Two lithium cells keep a robot's position count while it is switched off. They lie side by side against the inside of a steel panel, and this part holds them there through transport and years of use.

Datum: the panel's inner face, midway between the cells. Each cell is Ø26.2 × 50 and weighs 55 g; their axes are 33 apart. A lead leaves one end of each, near its axis. Between the cells two Ø6 spacers, 30 high, stand on M3 threads at 12 either side of the middle. A foam pad, 5 thick, goes on top of each cell.

A circuit board begins 34 to one side, the edge of the panel's opening lies 34 to the other, and screw heads stand 39 in front. A teacher changes the cells. 200 a year.

I make it a shallow tray that presses both cells against the panel. It rests on the spacers, 30 mm up. Cell and pad together measure 31.2, so the foam is squeezed by 1.2 mm and the cells cannot rattle, however hard the screws are tightened.

Two side legs are 60 mm apart inside, 0.8 more than the pair of cells. They reach to 7.5 mm from the panel, past the cells' middles, so a cell cannot roll out. The end tabs are 51 apart for 50 mm cells. They are shorter and stop 6 mm above the cells' axes, which leaves the leads free.

The tray is 63 wide and fits between board and opening. It is cut by laser from 1.5 mm DX51D and bent. The corners stay open, so there is nothing to weld, and the sheet's zinc saves a coating step.

The part in FreeCAD (millimetres):

```python
"""Cell clamp. A tray whose web lies on z = 0; its legs hold the cells sideways, and its tabs endways."""

import math
import FreeCAD as App
import Part
from FreeCAD import Vector

CLEAR = {3: 3.4, 4: 4.5, 5: 5.5, 6: 6.6, 8: 9, 10: 11}
CELL = (26.2, 50)
CELL_PITCH = 33
CLAMP_THICK, CLAMP_HEIGHT, CLAMP_LEG, CLAMP_SCREWS = 1.5, 40, 24, [(0, -12), (0, 12)]
CLAMP_TAB = (50, 12)  # at the cells' ends: width, height

CLAMP_INSIDE = (CELL_PITCH + CELL[0] + 0.8, CELL[1] + 1)


def clamp_section(inside, leg):
    """A U in the XZ plane, with rounded corners."""
    half, t = inside / 2, CLAMP_THICK
    bend = half - t  # x of the centre of both roundings, at z = 2 * t
    k = math.sqrt(0.5)

    def leg_edges(s):
        """The edges of one leg, from the underside of the web to its top."""
        outer, inner = Vector(s * (half + t), 0, 2 * t), Vector(s * half, 0, 2 * t)
        outer_top, inner_top = Vector(s * (half + t), 0, leg), Vector(s * half, 0, leg)
        return [
            Part.Arc(Vector(s * bend, 0, 0), Vector(s * (bend + 2 * t * k), 0, 2 * t * (1 - k)), outer).toShape(),
            Part.LineSegment(outer, outer_top).toShape(),
            Part.LineSegment(outer_top, inner_top).toShape(),
            Part.LineSegment(inner_top, inner).toShape(),
            Part.Arc(inner, Vector(s * (bend + t * k), 0, t * (2 - k)), Vector(s * bend, 0, t)).toShape(),
        ]

    underside = Part.LineSegment(Vector(-bend, 0, 0), Vector(bend, 0, 0)).toShape()
    top = Part.LineSegment(Vector(bend, 0, t), Vector(-bend, 0, t)).toShape()
    return Part.Face(Part.Wire([underside] + leg_edges(1) + [top] + leg_edges(-1)[::-1]))


def channel(inside, leg, length):
    """A U section that runs along y, centred on the origin."""
    section = clamp_section(inside, leg).translated(Vector(0, -length / 2, 0))
    return section.extrude(Vector(0, length, 0))


legs = channel(CLAMP_INSIDE[0], CLAMP_LEG, CLAMP_HEIGHT)
tabs = channel(CLAMP_INSIDE[1], CLAMP_TAB[1], CLAMP_TAB[0]).rotated(Vector(0, 0, 0), Vector(0, 0, 1), 90)
clamp = legs.fuse(tabs).removeSplitter()
for x, y in CLAMP_SCREWS:
    clamp = clamp.cut(Part.makeCylinder(CLEAR[3] / 2, CLAMP_THICK, Vector(x, y, 0)))

result = clamp
Part.show(result)
```
